A lifting quadcopter needs a 13 x 8 inch propeller (330.2 mm across, 203.2 mm pitch) that turns clockwise seen from above, 600 a year. It stands on a flat motor face 20 mm across, the datum, and is centred by a 6 mm shaft. The shaft's M6 thread runs from 10 to 24 mm above that face and takes a flanged lock nut, 9.1 mm high with a 14.2 mm flange, which clamps the hub. Full thrust is 48 N, peak torque 1.5 N m, and the motor reaches 12,770 rpm unloaded on a full pack. It flies outdoors from -5 to 40 °C.

Balance needs blades that repeat closely, and their twist suits a mould, so the propeller is injection moulded in PA6 with 30 % glass. Three blades share the thrust at 16 N each.

The pitch sets the twist: at 124 mm radius the blade falls 4.8 mm over 18.7 mm, about 14 degrees. Thickness follows the bending: measured upright, it falls from 4.7 mm at 22 mm radius, which is 4.2 mm square to the leaning blade, to 0.9 mm at the tip. Near the hub the blade swells further. In a sharp inside corner glass-filled nylon cracks under repeated bending, so a radius of 1 mm joins the hub's wall to the blade's underside, which the thrust pulls. The same radius runs above the blade; toward the leading edge, where as little as 0.3 mm of wall is left above the blade, the hub's top cuts it off. Both end within 2 mm of the blade's edges. The corner stays sharp on these last stretches, but they carry less, as the blade thins there. Outside the root both edges keep a land of 0.6 mm, which the melt can fill.

The hub is 12.5 mm high, so the nut starts on full thread and ends 2.4 mm below the shaft's tip. It is 23 mm across at its parting line and tapers 1.5 degrees each way. Three pockets keep its walls from growing thick, with a 3.8 mm rib left behind each blade. The nut's flange bears on the sleeve round the bore and on the inner ends of these ribs. The bore is 6.03 mm.

The part in build123d (millimetres):

```python
"""Propeller CW."""

import math
from build123d import *

PROP_D, BLADES, HUB_D, HUB_HIGH, PROP_BORE, HUB_PARTING, HUB_DRAFT = 330.2, 3, 23, 12.5, 6.03, 6.5, 1.5
HUB_POCKET_R, HUB_POCKET_FLOOR, HUB_RIB, HUB_POCKET_CORNER = (5.4, 8.9), 2.6, 3.8, 1.5       # one pocket between each two blades, and a rib behind each
BLADE = [  # radius, leading edge y and z, trailing edge y and z, thickness, thickness of the edges, both along z; the root swells toward the hub
    (4.5, 9.6, 9.2, -9.6, 2.9, 6, 3), (12, 7.9, 9.7, -9.7, 2.3, 5.5, 2.5), (22, 7.8, 11, -11, 1.3, 4.7, 1.2), (42, 8.9, 12.3, -14.2, 0.5, 4.4, 0.6), (66, 9.6, 12.7, -15, 1, 4, 0.6),
    (95, 9.2, 12.3, -13.9, 3.8, 3.3, 0.6), (124, 7.8, 11.4, -10.9, 6.6, 2.6, 0.6), (146, 5.9, 10.7, -7.9, 7.9, 1.9, 0.6), (157, 4.2, 10.3, -6.5, 8.3, 1.4, 0.6),
    (162, 1, 9.7, -5.9, 8.5, 1.1, 0.6), (PROP_D / 2, -3.4, 9, -5.6, 8.6, 0.9, 0.6)]
BLADE_SECTIONS = 50
FILLET_R, FILLET_BITE, FILLET_Y = 1, 0.03, (-9.4, 7.5)         # between blade and hub: radius, how deep its feet sink into both, and its ends across the blade
UP = (Align.CENTER, Align.CENTER, Align.MIN)


def outline(points, radius=0):
    """A closed outline; a third number at a point is that corner's own radius."""
    if sum(a[0] * b[1] - a[1] * b[0] for a, b in zip(points, [*points[1:], points[0]])) < 0:
        points = points[::-1]
    with BuildSketch() as sketch:
        Polygon(*[p[:2] for p in points], align=None)
        for p in points:
            if r := p[2] if len(p) > 2 else radius:
                fillet(sketch.vertices().sort_by_distance((p[0], p[1], 0))[0], r)
    return sketch.sketch


def turned(profile):
    """The solid of revolution about z of a list of (diameter, z); a third number is that corner's radius."""
    section = Plane.XZ * outline([(d / 2, *rest) for d, *rest in profile])
    with BuildPart() as part:
        revolve(section, Axis.Z)
    return part.part


def sector(r0, r1, count, bar, radius):
    """One of count openings between the radii, with bars of that width between them."""
    half = math.pi / count
    apex = bar / 2 / math.sin(half)
    wedge = outline([(apex, 0), (apex + 2 * r1 * math.cos(half), -2 * r1 * math.sin(half)), (apex + 2 * r1 * math.cos(half), 2 * r1 * math.sin(half))])
    with BuildSketch() as sketch:
        Circle(r1)
        Circle(r0, mode=Mode.SUBTRACT)
        add(wedge, mode=Mode.INTERSECT)
        fillet([v for v in sketch.vertices() if abs(v.Y) > 0.01], radius)
    return sketch.sketch


def blade_rows(sections=BLADE_SECTIONS):
    """Sections at even steps along the leading edge, on curves that pass through the blade's rows and never overshoot them, so that both edges run fair and keep their lands."""
    steps = [math.dist(a[:2], b[:2]) for a, b in zip(BLADE, BLADE[1:])]
    rates = [[(v - u) / step for u, v in zip(a, b)] for a, b, step in zip(BLADE, BLADE[1:], steps)]
    slopes = [rates[0], *([2 * p * q / (p + q) if p * q > 0 else 0 for p, q in zip(a, b)] for a, b in zip(rates, rates[1:])), rates[-1]]
    rows = []
    for section in range(sections):
        along, k = section * sum(steps) / (sections - 1), 0
        while k < len(steps) - 1 and along > steps[k]:
            along, k = along - steps[k], k + 1
        t = along / steps[k]
        rows.append([a + (b - a) * t * t * (3 - 2 * t) + along * (1 - t) * (p * (1 - t) - q * t) for a, b, p, q in zip(BLADE[k], BLADE[k + 1], slopes[k], slopes[k + 1])])
    return rows


def from_chord(u, share, thick, edge):
    """How far the back or face of a blade section lies from its chord, at the fraction u of the chord."""
    return edge / 2 + share * (thick - edge) * 2.6 * math.sqrt(u) * (1 - u)


def aerofoil(r, y0, z0, y1, z1, thick, edge):
    """A blade section at radius r: a cambered back and a nearly flat face, between two narrow lands."""
    def side(share, way):
        steps = (0, 0.04, 0.14, 0.32, 0.55, 0.8, 1)
        return [Vector(r, y0 + u * (y1 - y0), z0 + u * (z1 - z0) + way * from_chord(u, share, thick, edge)) for u in steps]
    back, face = side(0.9, 1), side(0.1, -1)
    spread = [0, 0.09, 0.2, 0.37, 0.58, 0.81, 1]
    return Wire([Edge.make_spline(back, parameters=spread), Edge.make_line(back[-1], face[-1]), Edge.make_spline(face, parameters=spread), Edge.make_line(face[0], back[0])])


def root_fillet():
    """Fills the corners between the hub's wall and a blade's back and face, in upright sections across the blade that are rooted in the hub and end just under its top."""
    rows, spread, top = blade_rows(5000), [0, 0.25, 0.5, 0.75, 1], HUB_HIGH - FILLET_BITE

    def height(x, y, share, way):
        _, y0, z0, y1, z1, thick, edge = next(row for row in rows if row[0] >= x)
        u = (y0 - y) / (y0 - y1)
        return z0 + u * (z1 - z0) + way * from_chord(u, share, thick, edge)

    def cove(y, share, way):
        """From the hub's wall, or from its top where the wall is too low, to the blade."""
        blade = height(math.sqrt((HUB_D / 2) ** 2 - y * y), y, share, way)
        wall = HUB_D / 2 - math.tan(math.radians(HUB_DRAFT)) * abs(blade + way * FILLET_R - HUB_PARTING) - FILLET_BITE
        first = math.asin(max(0, 1 - (HUB_HIGH - blade) / FILLET_R))
        turns = [first + part * (math.pi / 2 - first) for part in spread]
        run = [math.sqrt((wall + FILLET_R * (1 - math.cos(turn))) ** 2 - y * y) for turn in turns]
        return [Vector(x, y, min(top, height(x, y, share, way) + way * (FILLET_R * (1 - math.sin(turn)) - FILLET_BITE))) for x, turn in zip(run, turns)]
    sections, (start, end), inward = [], FILLET_Y, Vector(-FILLET_R, 0, 0)
    for k in range(27):
        y = start + k * (end - start) / 26
        under, over = cove(y, 0.1, -1), cove(y, 0.9, 1)[::-1]
        high, low = over[-1] + inward, under[0] + inward
        sections.append(Wire([Edge.make_spline(under, parameters=spread), Edge.make_line(under[-1], over[0]), Edge.make_spline(over, parameters=spread),
                              Edge.make_line(over[-1], high), Edge.make_line(high, low), Edge.make_line(low, under[0])]))
    return Solid.make_loft(sections, ruled=True)


def hub_pockets():
    pocket = sector(*HUB_POCKET_R, BLADES, HUB_RIB, HUB_POCKET_CORNER)
    with BuildPart() as part:
        with BuildSketch(Plane.XY.offset(HUB_HIGH + 1)), PolarLocations(0, BLADES, start_angle=180 / BLADES):
            add(pocket)
        extrude(amount=HUB_POCKET_FLOOR - HUB_HIGH - 1, taper=1)
    return part.part


def propeller_blank():
    """Hub and blades, turning anticlockwise seen from above, before the bore and pockets."""
    lean = 2 * math.tan(math.radians(HUB_DRAFT))
    hub = turned([(0, 0), (HUB_D - lean * HUB_PARTING, 0), (HUB_D, HUB_PARTING), (HUB_D - lean * (HUB_HIGH - HUB_PARTING), HUB_HIGH), (0, HUB_HIGH)])
    blade = Solid.make_loft([aerofoil(*row) for row in blade_rows()])
    corner = root_fillet()
    with BuildPart() as part:
        add(hub)
        with PolarLocations(0, BLADES):
            add(blade)
            add(corner)
    return part.part


def make_propeller_ccw():
    blank, pockets = propeller_blank(), hub_pockets()
    with BuildPart() as part:
        add(blank)
        add(pockets, mode=Mode.SUBTRACT)
        Cylinder(PROP_BORE / 2, HUB_HIGH, align=UP, mode=Mode.SUBTRACT)
    return part.part


other_hand = make_propeller_ccw()
with BuildPart() as part:
    mirror(other_hand, Plane.XZ)

result = part.part
```
